- Right-hand side of a medical cart's cabinet; it carries cups and must come off with handle and monitor post in place.
- Datum: cart's middle (x), arm axis (y), floor (z).
- Seams: front panel at x 144, y −145; rear cover from y 304 at z 790 to y 198 at z 290.
- Deck above: z 830, dropping to 790 between y 103 and 150.
- M5 threads: in a front strap at x 175, z 315 and 764; in tabs at x 264.5, (y, z) = (−3, 342), (160, 342), (160, 647).
- Handle: bar 38.1 tall, 15.9 thick, leaving sideways at y 250, z 735, then bending back. A filler screwed to its back stays on it, and closes the side wall behind it, flush.
- Post: 24.5 mm, upright at (164, −25), from z 821 up.
- Three cups at y −3, 93, 189: pairs of 4.2 mm tapping screws, 24 apart at z 704. Hook outside: M4 into a fourth tab at y −3, z 654 and 665.
- Recessed hand grip, 38 x 100, in front at x 200, z 597.
- 100 a year; disinfectant.

Half a metre of smooth, rounded wall at 100 a year points to thermoforming: ABS with a 3 mm wall, then a router for the openings. The front corner is swept by 50 mm and the other outer edges by 8 mm, so a cloth reaches everywhere. The front wall has 2.5° of draft.

Removal shapes the openings. The handle's slot is 39.1 mm tall, 0.5 mm clear above and below, and it is open through the rear edge, so the cover passes the handle's bend. A notch in the top, open toward the seam, lets it slide off past the monitor post.

The cover is held at its front edge and at three tabs by 5.5 mm holes, and at the fourth tab by the hook's screws. The cups' 4.5 mm holes take screws from inside, so no heads show beside them. A window in the front wall receives the hand grip's bonded pocket.

The model, in build123d:

```python
"""Right cover."""

import math
from collections import defaultdict, namedtuple
from functools import cache
from build123d import *

COVER = 3  # wall of the formed covers
FRONT, HALF_WIDTH, SEAM_X = -145, 267.5, 144
WHITE_LOW, WHITE_TOP, DIP_Z = 290, 830, 790
DIP_Y = (98, 145)
SEAM_Y = 304
BACK_SLOPE = 12
FRONT_CORNER = 50
COVER_EDGE = 8
DRAFT = 2.5  # of the front and bottom walls
SCREW_ROWS = (315, 764)
COVER_SCREW_X = 175
POCKET_X = 200
POCKET_Z = 597
POCKET_WIDE = 38
POCKET_TALL = 100
GRIP_Z = 735
GRIP_Y = 250
GRIP_X = 310
GRIP_TALL = 38.1
GRIP_THICK = 15.875
GRIP_EDGE = 6
GRIP_PLAY = 0.5
CUP_Z = 672
CUP_Y = -3
CUP_PITCH = 96
CUP_SCREWS = ((-12, 32), (12, 32))
HOOK_Z = 620
HOOK_SCREWS = (34, 45)
SHELF_Z = (320, 625)
TAB_Y = (CUP_Y, 160)
TAB_SCREW_Z = 22
PIVOT_AT = (164, -25)
METRIC = {2: (0.4, 2.4, 1.5, 3.8), 2.5: (0.45, 2.9, 2, 4.5), 3: (0.5, 3.4, 2.5, 5.5), 4: (0.7, 4.5, 3, 7), 5: (0.8, 5.5, 4, 8.5),
          6: (1, 6.6, 5, 10), 8: (1.25, 9, 6, 13), 10: (1.5, 11, 8, 16), 12: (1.75, 13, 10, 18)}


def tan(angle):
    return math.tan(math.radians(angle))


def polar(r, angle, z=0):
    return (r * math.cos(math.radians(angle)), r * math.sin(math.radians(angle)), z)


def outline(corners):
    """A face from corners (x, y) or (x, y, radius)."""
    points, ends, edges = [Vector(*c[:2]) for c in corners], [], []
    for k, corner in enumerate(corners):
        p, r = points[k], corner[2] if len(corner) > 2 else 0
        a, b = (points[k - 1] - p).normalized(), (points[(k + 1) % len(points)] - p).normalized()
        half = math.radians(a.get_angle(b)) / 2
        ends.append((p + a * (r / math.tan(half)), p + (a + b).normalized() * (r / math.sin(half) - r), p + b * (r / math.tan(half))) if r else (p, p, p))
    for k, (start, middle, end) in enumerate(ends):
        if (end - start).length > 1e-6:
            edges.append(Edge.make_three_point_arc(start, middle, end))
        if (ends[(k + 1) % len(ends)][0] - end).length > 1e-6:
            edges.append(Edge.make_line(end, ends[(k + 1) % len(ends)][0]))
    face = Face(Wire(edges))
    return face if face.normal_at().Z > 0 else -face


def rounded(x, y, r):
    return outline([(x[0], y[0], r), (x[1], y[0], r), (x[1], y[1], r), (x[0], y[1], r)])


def turns(corners):
    """1 at each outside corner of a polygon, -1 at each inside one."""
    p = [Vector(*c[:2]) for c in corners]
    sense = sum(a.cross(b).Z for a, b in zip(p, p[1:] + p[:1]))
    return [math.copysign(1, sense * (p[k] - p[k - 1]).cross(p[(k + 1) % len(p)] - p[k]).Z) for k in range(len(p))]


def inset(corners, by):
    """An anticlockwise polygon with its edges moved inward, by one distance or one for each edge; its radii follow."""
    p = [Vector(*c[:2]) for c in corners]
    by = by if isinstance(by, list) else [by] * len(p)
    normals = [Vector(0, 0, 1).cross(b - a).normalized() for a, b in zip(p, p[1:] + p[:1])]
    moved = []
    for k, (corner, turn) in enumerate(zip(corners, turns(corners))):
        m, n = normals[k - 1], normals[k]
        step = Vector(by[k - 1] * n.Y - by[k] * m.Y, by[k] * m.X - by[k - 1] * n.X) / m.cross(n).Z
        moved.append(((p[k] + step).X, (p[k] + step).Y, corner[2] - turn * by[k] if len(corner) > 2 and corner[2] else 0))
    return moved


def sharp_edges(solid, above):
    faces = defaultdict(list)
    for face in solid.faces():
        for edge in face.edges():
            faces[edge].append(face)
    return [e for e, f in faces.items() if len(f) == 2 and (e @ 0.5).Z > above and f[0].normal_at(e @ 0.5).dot(f[1].normal_at(e @ 0.5)) < 0.999]


def tub(corners, height, drafts, edge, wall=0, below=0, sweeps=None, roof=None):
    """Body of a thermoformed cover, open at z = 0: drafted walls, round corners, a rounded top edge. With wall: the room inside.
    sweeps: larger radii for the top edges of some walls; roof: a solid that shapes the top."""
    drafts = drafts if isinstance(drafts, list) else [drafts] * len(corners)
    low, high = ([Vector(x, y, z) for x, y, _ in inset(corners, [wall + z * tan(d) for d in drafts])] for z in (-below, height - wall))
    walls = [[low[k - 1], low[k], high[k], high[k - 1]] for k in range(len(low))]
    body = Solid(Shell([Face(Wire.make_polygon(f)) for f in (low, high, *walls)])).fix()
    for k, r in (sweeps or {}).items():
        body = body.fillet(r - wall, [body.edges().sort_by_distance((high[k] + high[(k + 1) % len(high)]) / 2)[0]])
    for k, (_, _, r) in enumerate(inset(corners, wall)):
        if r:
            body = body.fillet(r, [body.edges().sort_by_distance((low[k] + high[k]) / 2)[0]])
    if roof:
        body = (body & roof).solid()
    return body.fillet(edge - wall, sharp_edges(body, 0.5 - below)).solid()


Bore = namedtuple("Bore", "at along d depth tap through seat sink")  # tap: the thread's pitch, or 0


def plain(at, along, d, depth, through=True, seat=None, sink=0):
    """A drilled hole; seat: diameter and depth of a counterbore; sink: diameter of a countersink."""
    return Bore(tuple(at), tuple(along), d, depth, 0, through, seat, sink)


def clear(at, along, m, depth, seat=0, sunk=None):
    """Clearance for a screw, with a counterbore so deep, or a countersink for a head that lies so far under the face."""
    return plain(at, along, METRIC[m][1], depth, seat=(METRIC[m][3] + 1, seat) if seat else None, sink=0 if sunk is None else 2.24 * m + 2 * sunk)


def drilled_depth(hole):
    """How deep the drill's full diameter goes: two pitches past a blind thread."""
    return hole.depth + (0 if hole.through else 2 * hole.tap)


def drill(holes):
    """Cuts these holes in the piece that is being built."""
    cutters = []
    for hole in holes:
        r, top, bottom = hole.d / 2, -0.2, hole.depth + 0.2 * hole.through
        mouth = [(hole.seat[0] / 2, top), (hole.seat[0] / 2, hole.seat[1]), (r, hole.seat[1])] if hole.seat else [(hole.sink / 2 - top, top), (r, hole.sink / 2 - r)] if hole.sink else [(r, top)]
        core = r - hole.tap / 2
        point = [(0, bottom)] if hole.through else [(core, bottom), (core, drilled_depth(hole))] * bool(hole.tap) + [(0, drilled_depth(hole) + 0.6 * core)]
        cutters.append(Plane(hole.at, z_dir=hole.along).location * Solid.revolve(Plane.XZ * outline([(0, top), *mouth, (r, bottom), *point]), 360, Axis.Z))
    add(cutters, mode=Mode.SUBTRACT)


def front_wall(side):
    """A side cover's front wall: X runs along it from the seam, Y inward."""
    return Pos(side * SEAM_X, FRONT, 0) * Rot(0, 0, side * DRAFT)


def wall_point(side, x, inside, z):
    return (front_wall(side) * Pos(side * (x - SEAM_X), inside, z)).position


def wall_way(side):
    return polar(1, 90 + side * DRAFT)


def seam_y(z):
    return SEAM_Y - (DIP_Z - z) * tan(BACK_SLOPE)


@cache
def side_body(wall=0, below=0):
    """The right side cover's body."""
    corners = [(FRONT, WHITE_LOW), (seam_y(WHITE_LOW), WHITE_LOW), (SEAM_Y, DIP_Z), (DIP_Y[1], DIP_Z, 25), (DIP_Y[0], WHITE_TOP, 25), (FRONT, WHITE_TOP)]
    return Plane.YZ.offset(SEAM_X).location * tub(corners, HALF_WIDTH - SEAM_X, [DRAFT, 1.2, 1.5, 1.5, 1.5, DRAFT], COVER_EDGE, wall, below, {5: FRONT_CORNER})


def cup_places(side):
    return [CUP_Y + k * CUP_PITCH for k in range(3 if side > 0 else 2)]


def pocket_outline(grow=0):
    return rounded((-POCKET_WIDE / 2 - grow, POCKET_WIDE / 2 + grow), (-POCKET_TALL / 2 - grow, POCKET_TALL / 2 + grow), 10 + grow)


def pocket_window(side):
    return Pos(wall_point(side, POCKET_X, COVER / 2, POCKET_Z)) * (Plane.XZ * pocket_outline(0.1))


def side_front_holes(side):
    return [clear(wall_point(side, COVER_SCREW_X, 0, z), wall_way(side), 5, COVER + 0.1) for z in SCREW_ROWS]


def side_tab_holes(side):
    """Into the shelves' tabs, as the hook's screws go too"""
    places = [(y, SHELF_Z[0]) for y in TAB_Y] + [(TAB_Y[1], SHELF_Z[1])]
    return [clear((side * HALF_WIDTH, y, z + TAB_SCREW_Z), (-side, 0, 0), 5, COVER) for y, z in places]


def grip_slot():
    """Seen from the side. It is open to the back, through the rear wall too, so that the cover comes off with the grip in place"""
    front, half, r = GRIP_Y - GRIP_THICK / 2 - GRIP_PLAY, GRIP_TALL / 2 + GRIP_PLAY, GRIP_EDGE + GRIP_PLAY
    return Plane.YZ * rounded((front, SEAM_Y + 10), (GRIP_Z - half, GRIP_Z + half), r)


def side_holes(side):
    x, way = side * HALF_WIDTH, (-side, 0, 0)
    cups = [clear((x, y + dy, CUP_Z + dz), way, 4, COVER) for y in cup_places(side) for dy, dz in CUP_SCREWS]
    return cups + [clear((x, CUP_Y, HOOK_Z + dz), way, 4, COVER) for dz in HOOK_SCREWS] + side_tab_holes(side) + side_front_holes(side)


def post_notch():
    """Lets the right cover slide off past the monitor's post"""
    return Pos(*PIVOT_AT, WHITE_TOP) * rounded((-40, 13), (-12.8, 12.8), 12)


side = 1

with BuildPart() as cover:
    add(side_body())
    add(side_body(COVER, 1), mode=Mode.SUBTRACT)
    if side < 0:
        mirror(about=Plane.YZ, mode=Mode.REPLACE)
    else:
        extrude(post_notch(), -2 * COVER, mode=Mode.SUBTRACT)
    extrude(pocket_window(side), 5, both=True, mode=Mode.SUBTRACT)
    extrude(grip_slot(), GRIP_X, both=True, mode=Mode.SUBTRACT)
    drill(side_holes(side))

result = cover.part
```
